Four of these carry a drone's camera mount below the battery tray, each by one gel damper that must be loaded in compression. The damper is 15 mm across and 15 mm high, with an M4 thread in its foot. On it rests the mount's bar, 24 mm wide and 3 mm thick, which runs along x with its underside 45 mm below the tray. From the damper's axis, the tray offers M3 nuts at y = ±36 mm. The hull's belly leaves an opening of 23 × 87 mm, the long side along y. A hard landing with a 5 kg camera puts 180 N down on each damper. If the gel tears, the camera must not fall. Outdoor use, 400 pieces a year.

A stirrup answers both demands. The damper stands on its floor, and the bar passes between its legs, so a torn damper only lets the bar down on to the floor.

It is one strip, 20 mm wide and 2 mm thick, laser cut and bent four times. 5052-H32 takes the 2 mm inside radius without cracking. The floor's top lies 60 mm below the tray, which is the bar's 45 mm plus the damper. The legs stand 48 mm apart inside and leave the bar 12 mm on each side to swing.

With 180 N spread over the damper's foot, and no help from the legs, the floor sees about 185 MPa beside its 4.5 mm hole. The alloy typically yields at about 193 MPa, but the sheet is guaranteed only to about 160 MPa, so the floor needs its stiff corners. A floor with fixed ends would have 1,090 N mm there; legs free to turn at the tray still take 0.56 of that, about 600 N mm. Of the 1,910 N mm at mid-floor this leaves 1,310 N mm, or about 127 MPa, which holds. The flanges end at 84 mm and pass the belly's opening.

The part in CadQuery (millimetres):

```python
"""Payload hanger. A stirrup; its damper stands on its floor.
The origin is on the damper's axis, at the floor's underside; the tray's underside is at z = 62."""

import math
import cadquery as cq

CLEAR_M3, CLEAR_M4 = 3.4, 4.5
PLATE_T = 2
HANGER_W, HANGER_SPAN, HANGER_H, HANGER_L, HANGER_PITCH, HANGER_BEND = 20, 52, 62, 84, 72, 2

span, t = HANGER_SPAN / 2, PLATE_T
half = [(span, 0), (span, HANGER_H - t), (HANGER_L / 2, HANGER_H - t), (HANGER_L / 2, HANGER_H), (span - t, HANGER_H), (span - t, t)]
hanger = (
    cq.Workplane("YZ")
    .polyline(half + [(-y, z) for y, z in half[::-1]])
    .close()
    .extrude(HANGER_W / 2, both=True)
)
for corners, radius in (((half[0], half[4]), HANGER_BEND + t), ((half[1], half[5]), HANGER_BEND)):
    hanger = (
        hanger.edges("|X")
        .filter(lambda e: any(math.dist((abs(e.Center().y), e.Center().z), c) < 0.01 for c in corners))
        .fillet(radius)
    )

hanger = (
    hanger.faces("<Z")
    .workplane(origin=(0, 0, 0))
    .hole(CLEAR_M4)
    .rarray(1, HANGER_PITCH, 1, 2)
    .hole(CLEAR_M3)
)

result = hanger
```
